A laboratory burette mounted on its own soft, blown LDPE bottle needs a stand, 5,000 a year, that keeps it upright on a 10 degree slope: full it weighs 1.3 kg, and nearly empty an estimated 0.32 kg, with its centre 215 mm above the bench and 21 mm off the bottle's axis, towards the outlet. The bottle is pushed in from above by hand and must not drop the stand when lifted; it rests 5 mm up on two flats, 28 to 38 mm off its axis, and may swell between them, and its side widens from a stiff 92 mm at the base to a yielding 95 mm at 35 mm up, with everything above 55 mm left free for the hand. Drops of dilute acid or alkali and ethanol wipes reach the stand, and a beaker 51 mm across the base must fit beside it under the outlet, 85 mm from the axis.

Tipping sets the foot. On 10 degrees the centre of mass shifts 215 × tan 10° = 38 mm, on top of its 21 mm offset, so the edge must lie beyond 59 mm. I take a radius of 73 mm, which tips at atan(52/215), about 14 degrees. The outlet still clears the edge by 12 mm, so a beaker pushed against the foot catches the drops.

A blown bottle varies in width, so a close bore would jam or rattle. Six ribs reach in to a 94 mm circle instead. They clear the stiff heel and press up to 0.6 mm into the softer wall, up to 42 mm; above that they slope back to lead the bottle in. A well 70 mm across gives the base room to swell, while the outer 3 mm of its flats rests on the floor round it.

PP withstands the splashes and the ethanol, and 5,000 a year pays for a mould. The foot is hollow from below and the cup's walls are drafted 0.6 degrees, so a straight pull needs no slides. The ribs' gripping edges, 37 mm high, would drag on the core if they stood upright. So they lean in by the same 0.6 degrees, from the 94 mm circle at 42 mm up to 93.2 mm at the floor, which still clears the 92 mm heel. They press hardest, by 0.57 mm, at 35 mm up, where the bottle reaches its full 95 mm.

The model, in build123d:

```python
"""Stand."""

import math
from build123d import *

DRAFT = 0.6
SLOPE = math.tan(math.radians(DRAFT))
FOOT_D, FOOT_H, FOOT_FALL, FOOT_R, STAND_WALL = 146, 15, 3, 13, 2
CUP_D, CUP_H, CUP_RIM = 105, 51, 1.5
FLOOR_Z, WELL_D, WELL_DEPTH = 5, 70, 2
GRIP_RIBS, GRIP_RIB_W, GRIP_TOP, GRIP_LEAD, GRIP_PRESS = 6, 1.4, 42, 8, 0.5
BOTTLE_D = 95


def outline(points):
    """A closed sketch through (x, y) corners; a third number rounds that corner."""
    with BuildSketch() as sketch:
        Polygon(*[p[:2] for p in points], align=None)
        for x, y, radius in (p for p in points if len(p) == 3):
            fillet(sketch.vertices().sort_by_distance((x, y, 0))[0], radius)
    return sketch.sketch


def span(x0, x1, y0, y1, radius=0):
    """A rectangle between its limits."""
    corner = (radius,) if radius else ()
    return outline([(x0, y0, *corner), (x1, y0, *corner), (x1, y1, *corner), (x0, y1, *corner)])


rim, foot, under = CUP_D / 2, FOOT_D / 2, FLOOR_Z - STAND_WALL
outer = lambda z: rim + (CUP_H - z) * SLOPE
inner = lambda z: rim - CUP_RIM - (CUP_H - z) * SLOPE
ring, roof, grip = inner(FLOOR_Z), FOOT_H - STAND_WALL, BOTTLE_D / 2 - GRIP_PRESS
well, sump = WELL_D / 2, FLOOR_Z - WELL_DEPTH
with BuildPart() as stand:
    with BuildSketch(Plane.XZ):
        add(outline([
            (0, sump - STAND_WALL), (well - 2.4, sump - STAND_WALL), (well + 0.6, under),
            (ring, under), (ring + 0.2, 0), (ring + STAND_WALL - 0.2, 0), (ring + STAND_WALL, roof, 1),
            (foot - 4.2, roof - FOOT_FALL + 0.2, FOOT_R - STAND_WALL), (foot - STAND_WALL, 1), (foot - STAND_WALL + 0.1, 0),
            (foot, 0), (foot - 0.1, 1.5), (foot - 2.6, FOOT_H - FOOT_FALL, FOOT_R), (outer(FOOT_H), FOOT_H, 1.5),
            (rim, CUP_H, 0.6), (inner(CUP_H), CUP_H, 0.6), (ring, FLOOR_Z, 1), (well, FLOOR_Z), (well - 3, sump), (0, sump)]))
    revolve()
    # ribs that grip the bottle, drafted like the cup's bore, with a lead-in
    with BuildSketch(Plane.XZ, mode=Mode.PRIVATE) as side:
        add(outline([(grip - (GRIP_TOP - FLOOR_Z + 1) * SLOPE, FLOOR_Z - 1), (ring + 1, FLOOR_Z - 1), (ring + 1, GRIP_TOP + GRIP_LEAD), (grip, GRIP_TOP)]))
    with BuildPart(mode=Mode.PRIVATE) as rib:
        extrude(side.sketch, GRIP_RIB_W, both=True)
        with BuildSketch():
            add(span(0, foot, -GRIP_RIB_W / 2 - GRIP_TOP * SLOPE, GRIP_RIB_W / 2 + GRIP_TOP * SLOPE))
        extrude(amount=CUP_H, taper=DRAFT, mode=Mode.INTERSECT)
    with PolarLocations(0, GRIP_RIBS):
        add(rib.part)

result = stand.part
```
